A wash brush is parked on the inside of a lid between uses. This part holds its upper end, and a separate strap holds the lower end.

1. Mounting: a flat, upright steel sheet, 1.2 mm thick.
2. Brush: a round neck, 12 mm in diameter and 8 mm long, its axis parallel to the sheet and 24 mm from it. Above the neck is a 15 mm shoulder that can rest on the part.
3. The brush goes in and out with one hand, moving away from the sheet.
4. It must stay in while the lid swings from upright to level.
5. Load: about 3 N of brush and hose, in any direction.
6. Wet with cleaner; thousands of insertions.
7. 3,000 a year.

Thousands of snaps call for a spring, and the wet place for stainless steel. I bend the clip from 2 mm wire of 304, hard-drawn, as a symmetrical fork whose closed end is welded to the sheet.

Two parallel legs lead to jaws that curve round the neck's axis, 24 mm from the sheet, with a 12 mm opening. The jaws run 18 degrees past the widest point, which narrows the mouth to about 11 mm. Each jaw must therefore spread 0.5 mm to let the neck pass.

Over a free length of some 25 mm that takes 3 x 193,000 x 0.785 x 0.5 / 25³ = 15 N at each jaw. The bending stress is 15 x 25 / 0.785 = 480 MPa, which soft wire would not stand but hard-drawn wire does. The stress is highest at the root of each leg, and welding softens the wire. The clip is therefore held by one small spot weld in the middle of the closed end's 6 mm straight, and the bends on either side must stay hard. As the jaws spread, they press the ends of that straight against the sheet, which relieves the softened middle.

The ends turn out at 45 degrees and guide the neck in. All small bends share a 3 mm radius. The brush's shoulder rests on top of the wire.

CAD program (CadQuery, mm):

```python
"""Clip."""

from math import cos, radians, sin
import cadquery as cq

CLIP_D, CLIP_R, CLIP_GRIP, CLIP_REACH = 2, 3, 12, 24


def clip_path():
    """A wire fork: x = 0 is the sheet, and its jaws close round (CLIP_REACH, 0)."""
    jaw, swell, wrap = (CLIP_GRIP + CLIP_D) / 2, 25, 18
    half = (jaw + CLIP_R) * cos(radians(swell)) - CLIP_R
    # where each stretch of the upper jaw starts
    corner = (CLIP_D / 2, half - CLIP_R)
    leg = (CLIP_D / 2 + CLIP_R, half)
    knee = (CLIP_REACH - (jaw + CLIP_R) * sin(radians(swell)), half)
    grip = (CLIP_REACH - jaw * sin(radians(swell)), jaw * cos(radians(swell)))
    lip = (CLIP_REACH + jaw * sin(radians(wrap)), jaw * cos(radians(wrap)))
    horn = (
        CLIP_REACH + (jaw + CLIP_R) * sin(radians(wrap)) + CLIP_R * sin(radians(45)),
        (jaw + CLIP_R) * cos(radians(wrap)) - CLIP_R * cos(radians(45)),
    )
    tip = (horn[0] + 5 * cos(radians(45)), horn[1] + 5 * sin(radians(45)))

    def low(point):
        """The same point on the lower jaw."""
        return (point[0], -point[1])

    path = (
        cq.Workplane("XY")
        .moveTo(*low(tip))
        .lineTo(*low(horn))
        .tangentArcPoint(low(lip), relative=False)
        .tangentArcPoint(low(grip), relative=False)
        .tangentArcPoint(low(knee), relative=False)
        .lineTo(*low(leg))
        .tangentArcPoint(low(corner), relative=False)
        .lineTo(*corner)
        .tangentArcPoint(leg, relative=False)
        .lineTo(*knee)
        .tangentArcPoint(grip, relative=False)
        .tangentArcPoint(lip, relative=False)
        .tangentArcPoint(horn, relative=False)
        .lineTo(*tip)
    )
    return path, low(tip)


path, start = clip_path()
d = CLIP_D

result = (
    cq.Workplane(cq.Plane(origin=(start[0], start[1], 0), xDir=(0, 0, 1), normal=(-1, 1, 0)))
    .circle(d / 2)
    .sweep(path)
)
```
